- Purpose: hold and seal a thin tube, 1.588 mm outside diameter, under a nut that is bored for tube twice as thick.
- The nut has a 60° internal cone, 4.5 mm at its mouth and 3.3 mm at its narrow end. Fingers tighten it with 300 N mm, about 240 N of thrust, and it advances about 0.45 mm after first contact.
- The ferrule stands on a flat PTFE floor with a 3.3 mm through hole, in a 5.5 mm bore. The port's mouth is 8.5 mm above the floor, and the tight nut's tip must be 5 to 6.2 mm below that mouth.
- The tube must hold against a 5 N tug.
- Exposure: water, methanol, acetonitrile, ethanol; steam at 121 °C.
- Needed: 10,000 a year.

The nut's cone ends at 3.3 mm, so the nose must be wider than that: 3.7 mm at its tip. With a 1.6 mm bore, a solid nose would be over 1 mm thick all the way down, too stiff for fingers to close.

I therefore core the part from its base to 3.2 mm. Only a lip 0.4 mm long is left at the nose to bite the tube, above the hollow's conical roof. The hollow is narrower than the floor's 3.3 mm hole, so it costs no sealing face and drains downwards.

The nose is a 50° cone, so the 60° nut meets its tip first. The base is 5.1 mm across, and a height of 4.2 mm puts the tight nut about 5.4 mm into the port.

ETFE resists the solvents and moulds well. A stepped pin with 1° of draft forms the hollow and keeps the lip sharp. Grip is estimated at 10 to 18 N, but only 2 to 5 N at 200 N mm, so first mouldings must be pull-tested.

CAD program (FreeCAD, mm):

```python
"""Small ferrule."""

import FreeCAD as App
import Part
from FreeCAD import Vector
from math import radians, tan

DRAFT = 1
CONE_ANGLE = 60
FERRULE_D, FERRULE_RIM_H, FERRULE_SHOULDER_D = 5.1, 0.6, 4.5
NOSE_ANGLE = CONE_ANGLE - 10  # sharper than the nut's cone, so that the tip closes first
SMALL_FERRULE = (3.7, 4.2, 1.6)  # slides on 1/16 in tube
HOLLOW_D, HOLLOW_ANGLE, BITE_L = 3.2, 120, 0.4  # cored out from the base, so that the nose is a lip that closes and bites the tube


def slope(height, angle):
    return height * tan(radians(angle))


nose_d, height, bore_d = SMALL_FERRULE
shoulder_z = height - (FERRULE_SHOULDER_D - nose_d) / 2 / tan(radians(NOSE_ANGLE / 2))
lip_z = height - BITE_L
roof_z = lip_z - slope((HOLLOW_D - bore_d) / 2, 90 - HOLLOW_ANGLE / 2)

points = [
    (HOLLOW_D / 2, 0),
    (FERRULE_D / 2, 0),
    (FERRULE_D / 2, FERRULE_RIM_H),
    (FERRULE_SHOULDER_D / 2, shoulder_z),
    (nose_d / 2, height),
    (bore_d / 2, height),
    # Drafted hollow with a conical roof
    (bore_d / 2, lip_z),
    (HOLLOW_D / 2 - slope(roof_z, DRAFT), roof_z),
]
profile = Part.makePolygon([Vector(x, 0, z) for x, z in points + points[:1]])
ferrule = Part.Face(profile).revolve(Vector(0, 0, 0), Vector(0, 0, 1), 360)

result = ferrule
Part.show(result)
```
